- Lightens the front of a pool robot so that its nose rises when it meets a wall. At least 2 N of net lift is needed.
- Datum: z = 0 on top of the front brush hood, y = 0 at the front axle, forward is -y.
- The hood's top is round, 44.5 mm in radius. Its crown lies at y = -27, z = 0.25; at the bosses it has fallen to z = -1.5.
- Two bosses at x = ±70, y = -15 mm rise to z = 14 and are 7.9 mm across, cored for 3.5 mm screws.
- Room: about 238 mm between side walls. A motor box's flange lies behind, at y = -3.
- The body's front wall lies at y = -50 up to z = 18, slants back to y = -29 at z = 28, then goes straight up.
- A sensor sits at z = 44.
- Pressure of 2 m of water; the lift must not fade over the years.
- 40,000 a year.

Two newtons need more than 0.2 litres, so the float has to fill most of an awkward space. I follow the slanting wall with a step: 38 mm long up to z = 22, then 23 mm long up to z = 42, both 228 mm wide. After draft, holes and the hood's curve that is about 0.28 litres, or 2.7 N before the foam's own small weight.

Closed-cell foam can't flood the way a cracked hollow box would. How much it shrinks under 2 m of water must be tested.

The foam is shaped in a shut mould with 2° of draft. Each boss enters an 8.4 mm hole from below. A 13 mm well from above takes the screw and its washer. The well's floor stands 0.6 mm above the boss, so that the washer can squeeze the foam by that much. For that the foam must rest on the hood beside the bosses. If it started at z = 0, it would hang 1.5 mm clear of the round hood there, and the washers would tip the float on the hood's crown. So the foam and its boss holes start at z = -4, with the underside trimmed to the hood's curve, and the foam rests on the hood round both bosses. At the hood's crown the trim is about 4.25 mm deep.

CAD program (build123d, mm):

```python
"""Nose float. Closed-cell foam, screwed on to the front hood: it lightens the nose for the wall"""

from math import cos, radians, sin, sqrt, tan
from build123d import *

WALL = 2.5
STOUT_WALL = 3.5
DRAFT = 0.7
SIDES = (1, -1)  # left, right
BOSS = {2.9: 6.4, 3.5: 7.6, 4.2: 8.8}
LENGTH = 424
FRONT_R, REAR_R = 67, 40
WHEELBASE = LENGTH - FRONT_R - REAR_R
REAR_AXLE = (WHEELBASE, REAR_R)
MODULE = 2
RING_TEETH = 52
PINION_TEETH = 12
GEAR_CENTRES = MODULE * (RING_TEETH - PINION_TEETH) / 2
BRUSH_ANGLE = 227
BRUSH_AXIS = (GEAR_CENTRES * cos(radians(BRUSH_ANGLE)), FRONT_R + GEAR_CENTRES * sin(radians(BRUSH_ANGLE)))
FRONT_BRUSH_R, REAR_BRUSH_R = 39, 41.1  # the floor bends each fin by more than 1 as it passes
FLOOR_Z = 14
FRONT_HOOD_R, REAR_HOOD_R, HOOD_END = FRONT_BRUSH_R + 3, REAR_BRUSH_R + 2.4, 339
HOOD_KNEE, HOOD_LIP, HOOD_RISE = -45, -63, 8  # the front hood's lip turns up to the shell
FLOAT_BOSS_H = 14
NOSE_FLOAT_SCREW, NOSE_FLOAT_Z, NOSE_FLOAT_W, NOSE_FLOAT_BACK = (70, -15), 82, 228, -4  # on the front hood
NOSE_FLOAT_STEPS = [(38, 22), (23, 42)]  # length and height
NOSE_FLOAT_FOOT = -4  # low enough for the trimmed underside to rest on the round hood at the bosses


def cut(*tools):
    """Takes the tools away from the piece that is being built."""
    add(list(tools), mode=Mode.SUBTRACT)


def join(*features):
    """Adds the features to the piece that is being built."""
    add(list(features))


def lean(height, draft=DRAFT):
    """How far a drafted wall of this height leans."""
    return abs(height) * tan(radians(draft))


def post(d, z0, z1, at=(0, 0), draft=DRAFT):
    """A round post or pin, d across at z0, that narrows by its draft toward z1."""
    on = Plane((*at, z0), x_dir=(1, 0, 0), z_dir=(0, 0, z1 - z0))
    if not draft:
        return Solid.make_cylinder(d / 2, abs(z1 - z0), on)
    return Solid.make_cone(d / 2, d / 2 - lean(z1 - z0, draft), abs(z1 - z0), on)


def tapered(outline, levels):
    """A solid through outline(inset) at each (z, inset)."""
    with BuildPart() as solid:
        loft([Pos(0, 0, z) * outline(inset) for z, inset in levels], ruled=True)
    return solid.part


def rounded_box(w, l, r, at=(0, 0)):
    """The outline of a rectangle with round corners, for any inset."""
    def outline(inset=0):
        with BuildSketch() as sketch:
            with Locations(at):
                RectangleRounded(w - 2 * inset, l - 2 * inset, max(r - inset, 0.3))
        return sketch.face()
    return outline


def block(w, l, r, z0, z1, at=(0, 0), draft=DRAFT):
    """A block with round corners, w x l at z0, that narrows by its draft toward z1."""
    return tapered(rounded_box(w, l, r, at), [(z0, 0), (z1, lean(z1 - z0, draft))])


def across(face, x0, x1):
    """A side view (y, z) drawn out from x0 to x1."""
    return Solid.extrude(Plane.YZ.offset(x0) * face, (x1 - x0, 0, 0))


def mirrored(half):
    """Points of the left side, and the same on the right."""
    return [(side * p[0], *p[1:]) for side in SIDES for p in half]


def hood_line(out):
    """The side view of all that lies under the floor and the two brush hoods, out from their underside."""
    (y1, z1), (y2, z2) = BRUSH_AXIS, REAR_AXLE
    r1, r2 = FRONT_HOOD_R + out * WALL, REAR_HOOD_R + out * WALL
    floor = FLOOR_Z + out * STOUT_WALL
    on = lambda y, z, r, angle: (y + r * cos(radians(angle)), z + r * sin(radians(angle)))
    front, rear = (HOOD_KNEE, z1 + sqrt(r1 ** 2 - (HOOD_KNEE - y1) ** 2)), (HOOD_END, z2 + sqrt(r2 ** 2 - (HOOD_END - y2) ** 2))
    with BuildSketch() as view:
        with BuildLine():
            ThreePointArc(front, on(y1, z1, r1, 50), on(y1, z1, r1, 2))
            Polyline(on(y1, z1, r1, 2), (y1 + r1 + 0.8, floor), (y2 - r2 - 0.8, floor), on(y2, z2, r2, 178))
            ThreePointArc(on(y2, z2, r2, 178), on(y2, z2, r2, 130), rear)
            Polyline(rear, (400, rear[1]), (400, -60), (-100, -60), (-100, front[1] + HOOD_RISE), (HOOD_LIP, front[1] + HOOD_RISE), front)
        make_face()
    return view.face()


def float_holes(spots, height, foot=0):
    """For the bosses that carry a float, and for their screws and washers."""
    return [tool for at in spots for tool in (post(BOSS[3.5] + 0.8, foot, FLOAT_BOSS_H + 1, at), post(13, FLOAT_BOSS_H + 0.6, height, at, -1))]


with BuildPart() as foam:
    join(*(block(NOSE_FLOAT_W, length, 6, NOSE_FLOAT_FOOT, height, (0, NOSE_FLOAT_BACK - length / 2), 2) for length, height in NOSE_FLOAT_STEPS))
    cut(*float_holes(mirrored([NOSE_FLOAT_SCREW]), NOSE_FLOAT_STEPS[-1][1], NOSE_FLOAT_FOOT), Pos(0, 0, -NOSE_FLOAT_Z) * across(hood_line(1), -130, 130))

result = foam.part
```
